- Hangs one cargo hook from a toothed track and slides along it by hand.
- Datum: centre of the track's underside; x along it, z up.
- Track: 15.7 mm wide at z = 0, 21.2 mm at z = 2.75 to 3.3, back to 15.7 mm at z = 6.05, all at 45°. Rail above at z = 9.5. Saddles beside the rail reach down to z = 8.6 at 15.5 to 16 mm off centre; inside this they rise at 45° to z = 10.5.
- The hook's tongue, 80 mm long and 11 mm thick, reaches z = -2.6. M5 screws cross it at x = ±23 and ±35, z = -7.5.
- Two latch levers turn on 3 mm pins at x = ±45.5, z = -7.5. Their forks are 14.4 mm wide inside. Their teeth rise into the track 13 to 17 mm outboard of the pins. Each return spring is 6.6 mm across and 8 mm long.
- A housing rises in the middle to z = -3, where it is 17.4 mm wide. Its sides spread at 45° down to the top of the hook's body at z = -16.
- Load: 785 N, hanging 14 mm to one side.
- Length limit: 140 mm. Dust, no grease. 1,800 a year.

The track ways run the whole length and the keel most of it, so a 6061 extrusion gives most of the form at 1,800 a year. The ways are then milled, because as-extruded faces are too rough a fit. They leave 0.1 mm of vertical play on the flanks and 0.2 mm at the floor. Hard anodising lets them run dry.

The load hangs 14 mm off centre. The underside's edge takes 11 N m / 7.85 mm = 1.4 kN, and each flank (0.785 + 1.4) / (2 cos 45°) = 1.5 kN. The 130 mm length spreads this and makes room for both levers. The shoe's top reaches farther out than the track's underside. Only 0.2 mm below the rail, as close as the floor is to the track, it would bear first when the shoe tips. It therefore lies 0.5 mm below the rail, at z = 9, so that the floor takes this load.

The keel is 22 mm wide. A slot 11.2 mm wide takes the tongue between two 5.4 mm cheeks. One cheek has clearance holes and the other is tapped, so the screws pinch the tongue.

At the ends the keel narrows to 14 mm lugs for the forks, with an 8.4 mm gap for the springs. Cross slots let the teeth through, and an arch clears the housing.

The model, in CadQuery:

```python
"""Shoe. Here z = 0 lies 110 mm below the track's underside."""

import cadquery as cq

CLEAR = {3: 3.4, 4: 4.3, 5: 5.3}
RAIL_W = 25
RAIL_Z = 132
RAIL_BOTTOM = RAIL_Z - RAIL_W / 2
STRIP_Z = 110
STRIP = [(7.85, STRIP_Z), (10.6, 112.75), (10.6, 113.3), (7.85, 116.05), (7.85, RAIL_BOTTOM)]
SHOE_L = 130
SHOE_Z, SHOE_TOP, KEEL_Z, KEEL_W, KEEL_END = 107.5, 119, 96, 22, 40.5  # the top stays off the rail when the shoe tips onto its floor
SPRING_GAP = 8.4
LUG_W = 14
FLANK_PLAY = 0.1
FLOOR_PLAY = 0.2
SIDE_PLAY = 0.45
SHOE_BODY = [(SPRING_GAP / 2, SHOE_Z), (SPRING_GAP / 2, KEEL_Z), (KEEL_W / 2, KEEL_Z), (KEEL_W / 2, SHOE_Z), (17.5, 114.7), (17.5, 116),
             (13.8, SHOE_TOP), (STRIP[0][0] + SIDE_PLAY, SHOE_TOP)]
SHOE_WAY = [(y + SIDE_PLAY, z + rise) for (y, z), rise in zip(STRIP[3::-1], [FLANK_PLAY - SIDE_PLAY] * 2 + [-FLOOR_PLAY] * 2)]
CROSS_XS, CROSS_Z, TONGUE_L, KEEL_R = (-35, -23, 23, 35), 102.5, 80, 2.6
LEVER_X = 45.5
LEVER_Z = 102.5
LEVER_R = 3
TOOTH_SLOT = (12, 18.2)
TOOTH_SLOT_Z = 113.1
BODY_TOP = 94
FRAME_T = 11
HUMP_HALF = 8.7
SMALL_PIN = 3


def both_sides(half):
    return half + [(-u, v) for u, v in reversed(half)]


def depth(d):
    """The upright workplane at y = -d."""
    return cq.Workplane("XZ", origin=(0, -d, 0))


half = SHOE_L / 2
shoe = (
    cq.Workplane("YZ", origin=(-half, 0, 0))
    .polyline(both_sides(SHOE_BODY + SHOE_WAY))
    .close()
    .extrude(SHOE_L)
)

tongue_seat = (
    cq.Workplane("XY", origin=(0, 0, KEEL_Z))
    .rect(TONGUE_L + 2 * KEEL_R, FRAME_T + 0.2)
    .extrude(SHOE_Z - KEEL_Z)
    .edges("|Z")
    .fillet(KEEL_R)
)
arch = (
    depth(-KEEL_W)
    .polyline(both_sides([(HUMP_HALF + 1 + SHOE_Z - BODY_TOP, BODY_TOP), (HUMP_HALF + 1, SHOE_Z)]))
    .close()
    .extrude(2 * KEEL_W)
    .edges("|Y and >Z")
    .fillet(5.3)
)
shoe = shoe.cut(tongue_seat).cut(arch)

beyond = (
    depth(-KEEL_W)
    .polyline([(LEVER_X - 0.7, KEEL_Z - 1), (half, KEEL_Z - 1), (half, SHOE_Z), (LEVER_X + LEVER_R, SHOE_Z),
               (LEVER_X + LEVER_R, LEVER_Z - 0.8)])
    .close()
    .extrude(2 * KEEL_W)
    .edges(cq.selectors.NearestToPointSelector((LEVER_X + LEVER_R, 0, LEVER_Z - 0.8)))
    .fillet(LEVER_R)
)
# room for the lever's fork
relief = (
    cq.Workplane("XY", origin=(KEEL_END, LUG_W / 2, KEEL_Z))
    .rect(half - KEEL_END, KEEL_W - LUG_W / 2, centered=False)
    .extrude(SHOE_Z - KEEL_Z)
    .edges("|Z and <X and <Y")
    .fillet(KEEL_R)
)
slot = (
    depth(-KEEL_W)
    .moveTo(LEVER_X + TOOTH_SLOT[0], KEEL_Z)
    .rect(TOOTH_SLOT[1] - TOOTH_SLOT[0], TOOTH_SLOT_Z - KEEL_Z, centered=False)
    .extrude(2 * KEEL_W)
)
for tool in (beyond, relief, relief.mirror("XZ"), slot):
    shoe = shoe.cut(tool).cut(tool.mirror("YZ"))

screws = [(x, CROSS_Z) for x in CROSS_XS]
shoe = (
    shoe
    .cut(depth(0).pushPoints(screws).circle(CLEAR[5] / 2).extrude(KEEL_W / 2))
    .cut(depth(0).pushPoints(screws).circle(5 / 2).extrude(-KEEL_W / 2))
    .cut(depth(KEEL_W / 2).pushPoints([(-LEVER_X, LEVER_Z), (LEVER_X, LEVER_Z)]).circle((SMALL_PIN + 0.1) / 2).extrude(-KEEL_W))
)

result = shoe
```
